- The visible foot of a delivery robot's cabinet: it holds the distance sensors and closes the cabinet from below.
- Datum: the robot's centre, with the front toward −y; heights from the underside of the cabinet's steel floor, from which the part hangs.
- Shells above: outline 430 × 520, corners R80, edge at +5.5. Their tongues reach down to +1.2, with the outer face 1.6 inside the outline. They end at y = 180; behind that, in the doorway, a rubber safety edge on the steel floor covers the part's lip from +5.2 up.
- Base neck below: top at −30.5, open inside from y = −59 to 175.
- Four 17 mm hexagon risers pass through at x ±124, y −42 and 142, with cables between them.
- Sensors at height −14: five pairs of 14 mm heads, 26 apart. One looks straight ahead; four sit at the corners, turned 20 degrees outward. A 10 mm receiver looks straight back.
- Spills inside mustn't run into the base.
- Wiped daily. 2,000 a year.

Spills, sensors and a clean outline all ask for one closed tray, so I mould it in ABS, 3 mm thick and 35 high, with 1 degree of draft. It fills the space between neck and shells but for 0.5 at each seam.

- **Rim:** the inner half is cut away 4 deep, leaving a 1.4 lip outside the shells' tongues. The joint hides its own gap.
- **Opening:** 300 × 216, round risers and cables. A dam 7 high surrounds it, so spilt liquid stays in the tray.
- **Six bosses** rise to the steel floor and take heat-set M4 inserts, which spare the ABS a thread of its own.
- **Sensor holes:** ten of 14.2 and one of 10.2. They point in several directions, and moulding them would need slides; they are drilled in a jig instead. The 0.2 of play leaves room for glue, which must seal each head all round: the 14.2 holes begin 5.9 above the tray's floor, lower than the dam's top.
- **Lower edge:** rounded R6.

CAD program (CadQuery, mm):

```python
"""Sensor band. The solid's z = 0 is its own underside, 30 below the steel floor's underside; band_z, band_top, ranger_z and floor_z are heights above the ground."""

from math import radians, tan
import cadquery as cq

SIDES = (-1, 1)
width, length, corner = 430, 520, 80
half_w, half_l = width / 2, length / 2
tangent_y = half_l - corner
wall = 3
draft = 1
lip = 1.4
lap = 4
band_z, band_top, band_edge = 240, 275, 6
band_opening, band_dam = (300, 216, 54), (2, 7)  # width, length, middle; a rim round it keeps spills out of the base
ranger_z, ranger_d, ranger_pitch, ranger_turn = 256, 14, 26, 20
receiver_d = 10  # the dock receiver and two rangers look astern
floor_z = 270
boss_d, insert_d, insert_l = 11, 5.6, 8  # the hole for an M4 heat-set insert with a 6.3 knurl
band_boss_at = [(s * 195, e * 110) for s in SIDES for e in SIDES] + [(0, e * 210) for e in SIDES]
bond = 0.2


def slope(angle):
    return tan(radians(angle))


def rounded(w, h, r, origin):
    outline = cq.Sketch().rect(w, h).vertices().fillet(r)
    return cq.Workplane("XY", origin=origin).placeSketch(outline)


def plan(inset, z):
    """The cabinet's outline, drawn in by an inset."""
    return rounded(width - 2 * inset, length - 2 * inset, corner - inset, (0, 0, z))


def insert_hole(depth):
    """A boss's hole below z = 0: the insert's seat, and a taper down to the wall."""
    points = [(0, 0), (0, -depth), (insert_d / 2 - (depth - insert_l) * slope(draft), -depth), (insert_d / 2, -insert_l), (insert_d / 2, 0)]
    return cq.Workplane("XZ").polyline(points).close().revolve(360, (0, 0), (0, 1))


def band_body(inset):
    body = plan(inset, band_top - band_z).extrude(-(band_top - band_z - inset), taper=draft)
    return body.faces("<Z").edges().fillet(band_edge - inset)


def band_moulding():
    opening_w, opening_l, opening_y = band_opening
    dam_w, dam_h = band_dam
    band = band_body(0).cut(band_body(wall))
    band = band.cut(plan(lip, band_top - band_z).extrude(-lap, taper=draft))
    band = band.union(
        rounded(opening_w + 2 * dam_w, opening_l + 2 * dam_w, 10 + dam_w, (0, opening_y, wall))
        .extrude(dam_h, taper=draft)
    )
    band = band.cut(
        rounded(opening_w, opening_l, 10, (0, opening_y, wall + dam_h))
        .extrude(-(wall + dam_h), taper=draft)
    )
    boss_h = floor_z - band_z - wall
    hole = insert_hole(boss_h)
    for x, y in band_boss_at:
        boss = cq.Workplane("XY", origin=(x, y, wall)).circle(boss_d / 2 + 0.5).extrude(boss_h, taper=draft)
        band = band.union(boss).cut(hole.translate((x, y, floor_z - band_z)))
    return band


ranger_hole_d, receiver_hole_d = ranger_d + bond, receiver_d + bond

ranger_pair = (
    cq.Workplane("XZ")
    .pushPoints([(s * ranger_pitch / 2, 0) for s in SIDES])
    .circle(ranger_hole_d / 2)
    .extrude(8, both=True)
)
ranger_holes = [
    ranger_pair.translate((0, 0.5 + 1.5 * abs(s) - corner, 0))
    .rotate((0, 0, 0), (0, 0, 1), s * ranger_turn)
    .translate((s * (half_w - corner), -tangent_y, ranger_z - band_z))
    for s in (-1, 0, 1)
]
ranger_holes += [holes.rotate((0, 0, 0), (0, 0, 1), 180) for holes in ranger_holes[::2]]
receiver_hole = (
    cq.Workplane("XZ", origin=(0, half_l - 0.5, ranger_z - band_z))
    .circle(receiver_hole_d / 2)
    .extrude(8, both=True)
)

band = band_moulding()
for holes in ranger_holes:
    band = band.cut(holes)
band = band.cut(receiver_hole)

result = band
```
